- Holds up a guide eye through which a welding robot's torch cable arches toward the wrist.
- Datum: mouth of a level socket in the elbow housing, 8 mm bore, 26 mm deep. Two M6 set screws press down into it, 9 and 20 mm in.
- The eye has an M8 thread that opens straight down, 235 mm in front of the mouth and 186 mm above the socket's axis. It is 10 mm long and breaks through into the cable's bore, which the part must not enter. The cable lies 21 mm above the thread's mouth.
- The eye must not turn about the socket's axis.
- When the cable snags, it pulls at the eye with up to 100 N in any direction. The part must give way and spring back to its place.
- Spatter and dust.
- 400 a year.

Springing back is the main demand. A pull of 100 N square to the line from mouth to eye has a lever of about 313 mm: 31,300 / 50.3 mm³ = 622 MPa in an 8 mm rod. Mild steel would stay bent. 42CrMo4, hardened and tempered to a spring, carries it and gives about 25 mm.

The rod runs straight out of the socket, climbs at 38°, and turns upright under the eye. Both bends have a 16 mm radius, two diameters. It is threaded and bent while soft and hardened afterwards, since hard rod would crack or spring open in the bend. The upper end is straight for about 18 mm, with 10 mm of M8 thread. It stops 0.5 mm short of the cable's bore.

A flat, 0.5 mm deep and 22 mm long, is ground on the end in the socket. Both set screws bear on it and stop the rod from turning. It ends 4 mm inside the mouth, so the most loaded section is still full round.

CAD program (build123d, mm):

```python
"""Support rod. The origin is on the elbow's axis and z is up; the socket's mouth is at x = -180, z = 178, and the rod leaves it toward -x."""

from build123d import *

HOUSING_FRONT = -180
ROD_D = 8
ROD_Z = 178
ROD_IN = 26
ROD_FLAT = 0.5
ROD_FLAT_L = 22
ROD_FLAT_Z = ROD_Z + ROD_D / 2 - ROD_FLAT
ROD_BEND_R = 16
CABLE_EYE_AT = (-415, 0, 385)
ROD_PATH = [(HOUSING_FRONT + ROD_IN, ROD_Z), (-200, ROD_Z), (CABLE_EYE_AT[0], 348), (CABLE_EYE_AT[0], CABLE_EYE_AT[2] - 11.5)]


def block(x0, x1, y0, y1, z0, z1, mode=Mode.ADD):
    with Locations((x0, y0, z0)):
        Box(x1 - x0, y1 - y0, z1 - z0, align=Align.MIN, mode=mode)


with BuildPart() as part:
    with BuildLine(Plane.XZ) as path:
        FilletPolyline(*ROD_PATH, radius=ROD_BEND_R)
    with BuildSketch(Plane((ROD_PATH[0][0], 0, ROD_PATH[0][1]), z_dir=(-1, 0, 0))):
        Circle(ROD_D / 2)
    sweep(path=path.wire())
    block(ROD_PATH[0][0] - ROD_FLAT_L, ROD_PATH[0][0], -ROD_D, ROD_D, ROD_FLAT_Z, ROD_Z + ROD_D, Mode.SUBTRACT)

result = part.part
```
